A video processor in a small drone gives off 1.5 W on the underside of its circuit board, above a slotted floor. Design the part that cools it. Datum: the processor's centre on the board's face, x across, y toward the tail, depth measured away from the board; mm.
- Processor 13 x 13 x 1.2, with a soft pad 12 x 12 x 1 on it that wants a quarter of squeeze.
- Holes for 1.4 screws at x = ±12, y = -13.5 and 5.1. Board edges at x = ±14.5 and y = -17; a radio module starts at y = 7.9.
- Three cable plugs sit on the board ahead of the processor, at (3.8, -13.8), (-5.3, -13.9) and (0, -9.3). The part must keep them seated; their leads leave toward the front, no deeper than 1.7.
- The board has bare ground copper under the screws, and the part should be grounded.
- Floor at depth 7.3, with slots 1.3 wide every 2.75, one on the centreline.
- Cables run lengthwise beyond x = ±10.5, deeper than 2.5.
- Air up to 40 °C; low weight. 50,000 a year.

Every feature except the screw holes can run straight from front to back, so this is an extrusion in 6063-T6, sawn to 24 mm and drilled.

Two feet, 1 mm thick, sit on the board. Between them a bridge stands 1.95 mm off its face: 1.2 for the processor and 0.75 for the squeezed pad. The bridge's height sets the squeeze, so screw torque can't change it. The bridge runs on forward over the three plugs and stops them from lifting out of their sockets; their leads, at most 1.7 deep, pass under it.

Eight fins, 1 mm thick, reach to a depth of 6.4 mm, 0.9 short of the floor. They stand between the slots, so air enters straight into the gaps. The outermost two end at x = ±10.1 and leave the cables their lanes.

Fins and bridge expose about 19 cm². At 20 W/m²K, 1.5 W warms it 1.5/(0.0019 x 20) = 39 K above the air, which must be confirmed in flight. That holds only in the rotors' air. On the ground, with the rotors stopped, still air gives 8 W/m²K at best, and 1.5 W would warm it 1.5/(0.0019 x 8) = 99 K, to 139 °C in air of 40 °C, which is too hot for the processor. Whenever the rotors are stopped, before take-off and after landing, the firmware must hold the processor to 0.6 W, which gives 39 K again; this must be confirmed on the ground. The metal stays bare, so that the feet make the ground contact.

CAD program (FreeCAD, mm):

```python
"""Heat sink. z is the depth from the board's face; y counts from the aircraft's origin, so the processor's centre lies at y = 22.5."""

import FreeCAD as App
import Part
from FreeCAD import Vector

SLOT_PITCH = 2.75
CLEAR_D = 1.6
BOARD_X = 14.5
SINK_SCREWS = [(s * 12, y) for y in (9, 27.6) for s in (1, -1)]
SINK_Y = (6, 30)

SOC_H, PAD_T, PAD_SQUEEZE, SINK_T, SINK_LEG, FIN_T, FIN_END = 1.2, 1, 0.25, 1, 10.1, 1, 6.4


def sink_profile():
    """Extruded section, y measured away from the board: two feet, a bridge that presses the pad on the video processor and keeps the plugs ahead of it seated, and eight fins between the belly's slots."""
    base = SOC_H + PAD_T - PAD_SQUEEZE
    half = [(SINK_LEG - SINK_T, base), (SINK_LEG - SINK_T, 0), (BOARD_X - 0.2, 0), (BOARD_X - 0.2, SINK_T), (SINK_LEG, SINK_T), (SINK_LEG, FIN_END), (SINK_LEG - FIN_T, FIN_END), (SINK_LEG - FIN_T, base + SINK_T)]
    for k in (2.5, 1.5, 0.5):
        x = k * SLOT_PITCH
        half += [(x + FIN_T / 2, base + SINK_T), (x + FIN_T / 2, FIN_END), (x - FIN_T / 2, FIN_END), (x - FIN_T / 2, base + SINK_T)]
    return half + [(-x, y) for x, y in reversed(half)]


points = [Vector(x, SINK_Y[0], z) for x, z in sink_profile()]
sink = Part.Face(Part.makePolygon(points + points[:1])).extrude(Vector(0, SINK_Y[1] - SINK_Y[0], 0))
for x, y in SINK_SCREWS:
    sink = sink.cut(Part.makeCylinder(CLEAR_D / 2, 3, Vector(x, y, -1)))

result = sink
Part.show(result)
```
